The floor of a timber grapple's frame is a 9.53 mm steel plate, and logs are squeezed against it from below with up to 45 kN at its middle. We need a stiffener on its upper side, running lengthwise.

Datum: the middle of the plate's upper face. The plate is flat to each side, then rises at 32°. The flat and sloping faces would meet 139.2 mm out, and the bend has a 25 mm inside radius. The slopes end 245 mm out.

The stiffener's mid-plane stands 22 mm to one side of the datum. A moving lever passes 13 mm to one side of the stiffener's mid-plane. On that same side, one slope is notched over its last 68 mm, from 6 mm beyond the mid-plane outward. Cross tubes come within 273 mm of the middle at both ends, and the cylinder stays 155 mm above the flat. It sits outdoors, in wet bark. 400 a year.

The plate is weak in bending along its length, so I stand a flat rib on edge. It is plasma cut from S355 of the same 9.53 mm thickness as the floor, which welds to it without trouble and needs no tooling.

The rib is 85 mm high over the flat. Its section modulus is 9.53 × 85²/6 = 11,500 mm³, against 1,500 mm³ for a 100 mm wide strip of the floor. The lower edge follows the flat, the 25 mm bends and the 32° slopes, so it can be welded along its whole length on the side away from the lever. On the lever's side the fillet must stop at the notch: over the rib's last 60 mm there, the plate reaches only 1.2 mm past its face, which leaves room for no more than a light run to keep water out.

The top edge is level, which leaves 22 mm of height at the ends. These stop 240 mm from the middle, 5 mm short of the plate's edge and 33 mm from the cross tubes. The passing lever has 8 mm of clearance.

CAD program (build123d, mm):

```python
"""Belly rib, drawn lying flat: x runs lengthwise from the middle, y is up, z is its thickness.

y = 0 is the height of the jaw pivots, 163 above the floor plate's upper face.
"""

import math
from build123d import *

PIVOT_X = 300
EAR_R = 53
BELLY_T = 9.53
BELLY_Z = -163  # its upper face
BELLY_ANGLE = 32
BELLY_R = 25
BELLY_X = PIVOT_X + (EAR_R + BELLY_Z * math.cos(math.radians(BELLY_ANGLE))) / math.sin(math.radians(BELLY_ANGLE))  # where flat and slope would meet; the slopes are tangent to circles of radius EAR_R round the jaw pivots
RIB_X = 240
RIB_TOP = -78


def rounded(corners):
    """A face through corners (x, y, radius)."""
    with BuildSketch() as face:
        Polygon(*[c[:2] for c in corners], align=None)
        for x, y, r in corners:
            if r:
                fillet(face.vertices().sort_by_distance((x, y, 0))[0], r)
    return face.sketch


half = [(BELLY_X, BELLY_Z, BELLY_R), (RIB_X, BELLY_Z + (RIB_X - BELLY_X) * math.tan(math.radians(BELLY_ANGLE)), 0), (RIB_X, RIB_TOP, 5)]
outline = rounded(half + [(-x, z, r) for x, z, r in reversed(half)])
with BuildPart() as rib:
    extrude(outline, amount=BELLY_T, dir=(0, 0, 1))

result = rib.part
```
